The deck is the floor of a sweeping robot's front half. It ties the frame together and carries the battery. Sizes are in mm: x from the centreline, y rearward from the frame's datum, z from the ground.

- Neighbours: side plates' inner faces at x ±215; rear wall at y 120; a cross tube below, top at z 215, y −287 to −257; two 3 mm gussets below, at x ±107.5, from the tube forward to y −350, which carry a knock on the bumper to the tube.
- Battery: 11 kg, 300 × 160, centred at y −120, in a welded-on tray that holds it 3 above the deck and is open in the middle; shocks of 3 g.
- Brush motors, 42 diameter at x ±170, swing through it over y −256 to −204. Lift drives fill x ±76 to ±112, y −256 to −211.
- A 6 mm key passes at (±170, −270), and 20 mm grommets sit at (±45, −220).
- M5 screws, from above at (±95, −303), (±168, −120); from below at (±16, −126), (±92, −180), (±92, −156).
- The front cover's M4 screws, from ahead: x ±115, z 121, against a face at y −353.
- 3,000 a year; dry, dusty halls.

One flat sheet can tie both side plates, the rear wall and the tube, so I laser-cut it from 3 mm S235 and weld it in; the frame is then powder coated. At 3 g the battery weighs 324 N. A strip as wide as the battery, resting on the side plates, sees 162 × 140 = 22.7 N m. Its section modulus is 160 × 3² / 6 = 240 mm³, so the stress is 94 MPa, against 235.

The brush motors get windows of 50 × 58, which leave 4 at the sides and about 3 at each end of the swing. The lift drives get 46 × 58. The key holes are 11.

The cover's screws lie 94 below the sheet, so two legs, 20 wide, run forward and bend down to them. That saves two brackets. A leg's section modulus is 20 × 3² / 6 = 30 mm³, so alone it would yield at 235 × 30 / 94 = 75 N at its screw; the gussets are welded to the legs' backs and take the bumper's knocks. The sheet is thinner than its screws, so all threads are clinch nuts, in holes of 6.4 for M5 and 5.4 for M4. Each is pressed in on the side away from its screw's head. The six under the battery stand 2 high, in the tray's opening, and so stay 1 clear of it.

The model, in FreeCAD:

```python
"""Deck."""

import math
import FreeCAD as App
import Part
from FreeCAD import Vector

SKIRT_SCREWS = [(s * 115, 121) for s in (1, -1)]  # x, z
GROMMET_HOLE = 20
BRUSH_X = 170
LIFT_X = 109
LIFT_FEET = [(92, -180), (92, -156)]
PLATE_T = 3
FRAME_X = 215
DECK_Z, DECK_Y, LEG_Y = 215, -316, -353
DECK_TOP = DECK_Z + PLATE_T
BULKHEAD_Y = 120
POST_Y = -270
NUT_HOLE = {4: 5.4, 5: 6.4}
SENSOR_FEET = [(x, -303) for x in (-95, 95)]
LOOM_HOLES = [(s * 45, -220) for s in (1, -1)]  # through the deck
BATTERY_Y = -120
STRAP_X = 168
SWING_Y = -100
SWING_Z = 122
LEVER_L = 40
ACTUATOR_L = 135
SIDES = (1, -1)  # left, right


def both_sides(half):
    """A whole outline from its +x half."""
    return [*half, *[(-x, y) for x, y in reversed(half)]]


def prism(points, z, height, radius):
    """An upright prism with rounded corners."""
    corners = [Vector(x, y, z) for x, y in points]
    solid = Part.Face(Part.makePolygon(corners + corners[:1])).extrude(Vector(0, 0, height))
    return solid.makeFillet(radius, [e for e in solid.Edges if e.BoundBox.ZLength > height / 2])


def panes(centres, length, width, radius):
    """Cutters for rounded rectangles through the deck."""
    return [
        prism(
            both_sides([(length / 2, -width / 2), (length / 2, width / 2)]),
            DECK_Z - 1, PLATE_T + 2, radius,
        ).translated(Vector(x, y, 0))
        for x, y in centres
    ]


def drill(centres, diameter, depth, direction=Vector(0, 0, 1)):
    """Cutters for holes, to this depth on both sides of the centres."""
    return [Part.makeCylinder(diameter / 2, 2 * depth, c - direction * depth, direction) for c in centres]


def on_deck(points):
    return [Vector(x, y, DECK_Z) for x, y in points]


def leg(x, width, length, t):
    """A strip forward from the deck, a bend of inside radius t and the flat down after it."""
    def on_arc(r, angle):
        a = math.radians(angle)
        return Vector(x - width / 2, bend_y - r * math.sin(a), DECK_Z - t + r * math.cos(a))

    run = Vector(0, 0, -length)
    back = Vector(0, DECK_Y - bend_y, 0)
    inner = [on_arc(t, a) for a in (0, 45, 90)]
    outer = [on_arc(2 * t, a) for a in (90, 45, 0)]
    section = Part.Wire([
        Part.LineSegment(inner[0] + back, inner[0]).toShape(),
        Part.Arc(*inner).toShape(),
        Part.LineSegment(inner[2], inner[2] + run).toShape(),
        Part.LineSegment(inner[2] + run, outer[0] + run).toShape(),
        Part.LineSegment(outer[0] + run, outer[0]).toShape(),
        Part.Arc(*outer).toShape(),
        Part.LineSegment(outer[2], outer[2] + back).toShape(),
        Part.LineSegment(outer[2] + back, inner[0] + back).toShape(),
    ])
    return Part.Face(section).extrude(Vector(width, 0, 0))


def pair(at, pitch):
    return [(at[0] + s * pitch / 2, at[1]) for s in SIDES]


STRAP_HOLES = pair((0, BATTERY_Y), 2 * STRAP_X)
ROD_EYE = (SWING_Y, SWING_Z + LEVER_L)
CASE_EYE = (SWING_Y - ACTUATOR_L, ROD_EYE[1])
HANGER_Y = CASE_EYE[0] + 96
HANGER_HOLES = pair((0, HANGER_Y + 13), 32)

bend_y = LEG_Y + 2 * PLATE_T
deck = prism(
    both_sides([(FRAME_X - 25, DECK_Y), (FRAME_X, DECK_Y + 22), (FRAME_X, BULKHEAD_Y)]),
    DECK_Z, PLATE_T, 2,
)
# two legs reach down behind the skirts
legs = [leg(x, 20, DECK_Z - PLATE_T - z + 8, PLATE_T) for x, z in SKIRT_SCREWS]
deck = deck.multiFuse(legs).removeSplitter()

cutters = []
for x, width in ((BRUSH_X, 50), (LIFT_X - 14, 46)):  # the brush and lift motors stand through the deck
    cutters += panes(pair((0, -230), 2 * x), width, 58, 3)
cutters += drill(on_deck(pair((0, POST_Y), 2 * BRUSH_X)), 11, 4)  # for the castors' key
cutters += drill(on_deck(LOOM_HOLES), GROMMET_HOLE, 4)
cutters += drill(on_deck(SENSOR_FEET + STRAP_HOLES + HANGER_HOLES + both_sides(LIFT_FEET)), NUT_HOLE[5], 4)
cutters += drill([Vector(x, LEG_Y, z) for x, z in SKIRT_SCREWS], NUT_HOLE[4], 4, Vector(0, 1, 0))

result = deck.cut(cutters)
Part.show(result)
```
